Four M6 rods run up through the foam-filled double wall of an ice bin and carry the weight below it. This part keeps a clear way for one rod while the foam is injected and afterwards.

Heights are from the bin's underside:
- The bin's upper face is at 322.5 mm. Both skins are 3.5 mm thick, each with a 10.2 mm hole on the rod's axis.
- The rod is pushed up from below after foaming.
- A nut with an 8 mm shank comes down from above and reaches to 301.5 mm.
- Steel bars and a cold plate's housing press on the two faces. The part must not stand proud of either or take their clamping force.
- Surroundings are cold and may be damp.
- 12,000 a year.

The nut's shank sets the bore and the skins' holes set the outside. A 10 × 0.8 mm tube fits both: its 8.4 mm bore leaves 0.2 mm round the shank, and its outside leaves 0.1 mm in the holes, little for foam to escape through.

It is 304 stainless, because damp can creep down beside the rod and nobody can reach the part once it is foamed in.

The length is 320.5 mm, so each end stops 1 mm inside the bin's face. It still sits in 2.5 mm of each skin, which holds it in line during foaming, and the clamping force stays on the bin. Until the foam sets, nothing on the tube keeps it from sliding out lengthwise, so the foaming fixture needs a flat stop across each hole, with a 9.5 mm round pad that reaches 0.8 mm into it. Between the pads the tube has 0.4 mm of play, so its ends set 0.8 to 1.2 mm inside the faces and in at least 2.3 mm of each skin. Without the pads it could set flush at one face, where it would take clamping force as the skin gives, and stand proud once the cold shrinks the plastic more than the steel. With these stops, a plain tube sawn to length does all this; it needs no flange or bend.

The model, in OpenSCAD:

```openscad
// Bolt sleeve, upright as in use. Z = 0 lies 251 mm (BASE_TOP) below the bin's underside.

$fn = 96;

BASE_TOP = 251;
DECK = 579;
THICK = 1.5;
BAR_T = 4;
BIN_TOP = DECK - THICK - BAR_T;  // the bin's upper face; the steel bars lie on it, and a 1.5 mm cover sheet on them
SLEEVE_D = 10;
SLEEVE_WALL = 0.8;

bottom = BASE_TOP + 1;
top = BIN_TOP - 1;

translate([0, 0, bottom])
    linear_extrude(top - bottom)
        difference() {
            circle(d = SLEEVE_D);
            circle(r = SLEEVE_D / 2 - SLEEVE_WALL);
        }
```
